Under a lift-off hood, a 1.7 kg battery pack stands 30 mm behind the front panel, and this piece keeps it from sliding forward. It is held to the panel's inner face by two M4 screws from outside, 44 mm apart and 36 mm above the deck. Measured from midway between them, a switch body hangs above from 50 mm over the deck, a fuse holder starts 48 mm to one side and a socket's nut 53 mm to the other; the pack's middle lies 21 mm toward the fuse holder. Bumps push the pack with three times its weight, about 50 N. The hood, with its panel, must lift straight up past the pack. One per vehicle, 200 a year.

The hood has to come off upward, so the stop can't hook onto the pack; it only has to fill the gap. I fold a U from 1.5 mm DC01. Its web lies flat on the panel and two legs reach 29 mm back, which leaves 1 mm to the pack.

The U is 80 mm wide, so it fits between fuse holder and socket with at least 8 mm to spare, and its legs meet the pack well apart, which keeps it from turning. It is 20 mm high and ends 4 mm below the switch. The pack's middle lies nearer the leg by the fuse holder, which sees about 38 N end-on, and the other 12 N. On an edge of 20 x 1.5 mm, 38 N is 1.3 MPa, which is harmless.

No hand reaches behind the panel once the hood is on, so the web has two 5.4 mm holes for M4 clinch nuts, and the screws go in from the front.

The part in OpenSCAD (millimetres):

```openscad
// Pack stop.

$fn = 96;

SIDES = [1, -1];  // left, right
CLINCH_4 = [5.4, 7.9, 2];  // self-clinching nut: hole, body, height
FOAM_SQUEEZED = 4;
CASE_T = 1.5;
LOW_Y0 = -276;
LOW_Y1 = -188;
LOW_H = 100;
LOW_PACK = [200, 55, LOW_H - CASE_T - FOAM_SQUEEZED];
PACK_PLAY = 1;
PACK_STOP_W = 80;
PACK_STOP_H = 20;
PACK_STOP_PITCH = 44;
PACK_STOP_L = LOW_Y1 - LOW_Y0 - 2 * CASE_T - LOW_PACK[1] - PACK_PLAY;
eps = 0.01;

half = PACK_STOP_W / 2;

// The area within the bent sheet's outer face, or inset from it, up to y = top.
module outline(inset, top) {
    bend = 2 * CASE_T;  // outside radius
    hull() {
        for (s = SIDES)
            translate([s * (half - bend), bend])
                circle(r = bend - inset);
        translate([inset - half, bend])
            square([2 * (half - inset), top - bend]);
    }
}

// The section of the bent sheet, inside radius CASE_T.
module folded() {
    difference() {
        outline(0, PACK_STOP_L);
        outline(CASE_T, PACK_STOP_L + eps);
    }
}

// Holes for the clinch nuts, through the front.
module holes(d, depth) {
    for (s = SIDES)
        translate([s * PACK_STOP_PITCH / 2, -eps, 0])
            rotate([-90, 0, 0])
                cylinder(d = d, h = depth + 2 * eps);
}

difference() {
    linear_extrude(height = PACK_STOP_H, center = true)
        folded();
    holes(CLINCH_4[0], CASE_T);
}
```
